Three of these links stand between a gripper's fixed plate and its finger holders, and each carries a push of about 70 N when the gripper jams on all three fingers. The lower M3 pin passes through a plate lug 20 mm wide with a 5 mm end radius, and the upper one, 21 mm above it, through a holder lug 20 mm wide with a 6.2 mm end radius that swings about 42 degrees in the link. Use is indoors and dry, and the yearly quantity is 600.

Both lugs are 20 mm wide, so the link is a pair of ears 20.5 mm apart. Two loose bars would do for the push, but they could skew against each other and let the finger twist. A web across the middle makes one H-shaped piece of them.

The web's upper edge is hollowed to leave 0.6 mm round the holder's lug as it swings. The ears have a 6.2 mm radius round the pins and are 6 mm thick, which lets the screw heads and locknuts sink 3.9 mm. That leaves 2.15 mm of plastic on the pin: 35 / (3 x 2.15) = 5.4 MPa for each ear.

In PETG the link is printed on its flat back, so the push runs along the layers. The holes are then drilled through both ears in one pass, which keeps them in line.

CAD program (FreeCAD, mm):

```python
"""Link. z runs from the pivot on the fixed plate to the pivot on the holder; +x is the back."""

import math

import FreeCAD as App
import Part
from FreeCAD import Vector

PIVOT_HOLE = 3.2
HEAD_BORE = 5.9
NUT_POCKET = 5.7
LEAD_IN = 0.4
SIDE_PLAY, LUG_PLAY = 0.25, 0.6  # beside a lug in its fork, and round its end
ARM_W = 20
HOLDER_R = 6.2
LINK_L, LINK_R, LINK_W, LINK_SINK = 21, 6.2, 32.6, 3.9
LINK_WEB_BACK, LINK_WEB_FRONT, LINK_WEB_LIP = (4.4, 16.2), (5.8, 10.8), 1.2

Y = Vector(0, 1, 0)


def prism(points, y, length):
    """A polygon of (x, z) points, extruded along +y from y."""
    corners = [Vector(x, y, z) for x, z in points]
    return Part.Face(Part.makePolygon(corners + corners[:1])).extrude(Y * length)


def hexagon(across_flats, x, z, rotation=0):
    r = across_flats / 2 / math.cos(math.radians(30))
    angles = [math.radians(rotation + 60 * i) for i in range(6)]
    return [(x + r * math.cos(a), z + r * math.sin(a)) for a in angles]


def pivot_bores(places, width, sink):
    """Holes along y, with the screw's head sunk at +y and its nut at -y."""
    bores = []
    for x, z in places:
        bores.append(Part.makeCylinder(PIVOT_HOLE / 2, width, Vector(x, -width / 2, z), Y))
        bores.append(Part.makeCylinder(HEAD_BORE / 2, sink, Vector(x, width / 2 - sink, z), Y))
        bores.append(prism(hexagon(NUT_POCKET, x, z, 30), -width / 2, sink))
    return bores[0].multiFuse(bores[1:]).removeSplitter()


y0 = -LINK_W / 2
bottom_left, bottom_right = Vector(-LINK_R, y0, 0), Vector(LINK_R, y0, 0)
top_left, top_right = Vector(-LINK_R, y0, LINK_L), Vector(LINK_R, y0, LINK_L)
outline = Part.Wire([
    Part.Arc(bottom_left, Vector(0, y0, -LINK_R), bottom_right).toShape(),
    Part.LineSegment(bottom_right, top_right).toShape(),
    Part.Arc(top_right, Vector(0, y0, LINK_L + LINK_R), top_left).toShape(),
    Part.LineSegment(top_left, bottom_left).toShape(),
])
link = Part.Face(outline).extrude(Y * LINK_W)

# two windows, and the web between them
gap = ARM_W + 2 * SIDE_PLAY
web = prism([(-LINK_R, LINK_WEB_FRONT[0]), (0, LINK_WEB_FRONT[0]), (LINK_R - LINK_WEB_LIP, LINK_WEB_BACK[0]), (LINK_R, LINK_WEB_BACK[0]),
             (LINK_R, LINK_WEB_BACK[1]), (LINK_R - LINK_WEB_LIP, LINK_WEB_BACK[1]), (0, LINK_L - HOLDER_R - 2 * LUG_PLAY), (-LINK_R, LINK_WEB_FRONT[1])],
            -gap / 2, gap)
web = web.cut(Part.makeCylinder(HOLDER_R + LUG_PLAY, LINK_W, Vector(0, -LINK_W / 2, LINK_L), Y))
windows = Part.makeBox(3 * LINK_R, gap, LINK_L + 3 * LINK_R, Vector(-1.5 * LINK_R, -gap / 2, -1.5 * LINK_R))
link = link.cut(windows.cut(web)).removeSplitter()

arm_ends = [e for e in link.Edges
            if isinstance(e.Curve, Part.Circle) and abs(e.Curve.Radius - LINK_R) < 0.01 and abs(e.CenterOfMass.y) < ARM_W / 2 + 1]
link = link.makeChamfer(LEAD_IN, arm_ends)
link = link.cut(pivot_bores([(0, 0), (0, LINK_L)], LINK_W, LINK_SINK))

result = link.removeSplitter()
Part.show(result)
```
